Where the front column of a tray arch turns into the roof, its skin has to follow a quarter circle. The screen's neck stands on this corner.

Datum: the axis of the turn, which runs across the robot; x 0 is the middle.
- The skins at both ends have one section: radius 74.5 for x up to ±90, falling to 56.5 at x ±157, with side walls that end at radius 43.5. They are 1.2 thick.
- Ribs inside, 3 thick, at x ±58, reach radius 73.2 and are welded to the corner.
- The neck is a hollow sheet box, 106 wide outside. It covers the first 75° from the column.
- Leads with their plugs pass from column to neck. In the first 20° the screen bracket's tongue, 92 wide, dips in from the neck with a camera, to radius 64. The column's own opening is 97 wide and runs up to this part.
- Load: 100 N on the screen toward the axis, up to 100 off the middle.
- 1,000 a year, and as many closed corners for the arch's rear, preferably from the same tools.

Each facet of the section becomes a curved surface here, which a press brake can't fold. So the corner is pressed from a laser-cut blank of 1.21 mm DC01, then trimmed, welded, ground and painted with the tower.

The press form is the closed corner. Only blank and trim differ for the front, so 2,000 parts a year share one form. Pressing also asks for softer edges: the inside radius is 2.5 mm.

The opening is 97 mm wide, to continue the column's, and covers the first 57° of the turn. The bracket's tongue has 2.5 mm of room on each side. The opening ends well under the neck, and the strip behind it ties both halves together.

Between opening and rib remain 8 mm on each side. The neck's walls land there, so a push on the screen goes into metal that a rib backs close by.

The model, in CadQuery:

```python
"""Front corner."""

import cadquery as cq

SKIN = 1.21
TOWER_X, FACET_X = 157, 90
LINER_R, EDGE_R, FACE_R = 43.5, 56.5, 74.5
CORNER_EDGE_R = 2.5
THROAT_W = 97
THROAT_V = 16


def shifted(points, by):
    """A polyline moved to its left, with mitred corners."""
    ways = [(cq.Vector(b) - cq.Vector(a)).normalized() for a, b in zip(points, points[1:])]
    lefts = [cq.Vector(-w.y, w.x) for w in ways]
    moved = [
        cq.Vector(p) + (a + b) * (by / (1 + a.dot(b)))
        for p, a, b in zip(points, lefts[:1] + lefts, lefts + lefts[-1:])
    ]
    return [(p.x, p.y) for p in moved]


def strip(points, t, radius):
    """Section of a bent sheet: the points run along one face, and the metal lies to their left."""
    far = shifted(points, t)
    section = cq.Sketch().polygon([*points, *far[::-1], points[0]])
    # every bend turns left, so the given points are on the outside of the bends
    for near, other in zip(points[1:-1], far[1:-1]):
        section.reset().vertices(cq.NearestToPointSelector((*near, 0))).fillet(radius + t)
        section.reset().vertices(cq.NearestToPointSelector((*other, 0))).fillet(radius)
    return section.reset()


def tower_section(radius):
    """The arch's outer skin, with the arch's centre at the origin and the face toward -y."""
    half = [(FACET_X, -FACE_R), (TOWER_X, -EDGE_R), (TOWER_X, -LINER_R)]
    return strip([(-x, y) for x, y in half[::-1]] + half, SKIN, radius)


def corner_section():
    """A pressed corner has wider edge radii than the folded covers"""
    plane = cq.Plane(origin=(0, 0, 0), xDir=(1, 0, 0), normal=(0, 1, 1))
    return cq.Workplane(plane).placeSketch(tower_section(CORNER_EDGE_R))


def make_rear_corner():
    """A quarter turn of the arch's skin about x, crown upward."""
    return corner_section().revolve(90, (0, 0, 0), (-1, 0, 0))


throat = (
    cq.Workplane("XY")
    .box(THROAT_W, 2 * FACE_R, FACE_R + 1, centered=(True, False, False))
    .translate((0, THROAT_V - 2 * FACE_R, 0))
)

result = make_rear_corner().cut(throat)
```
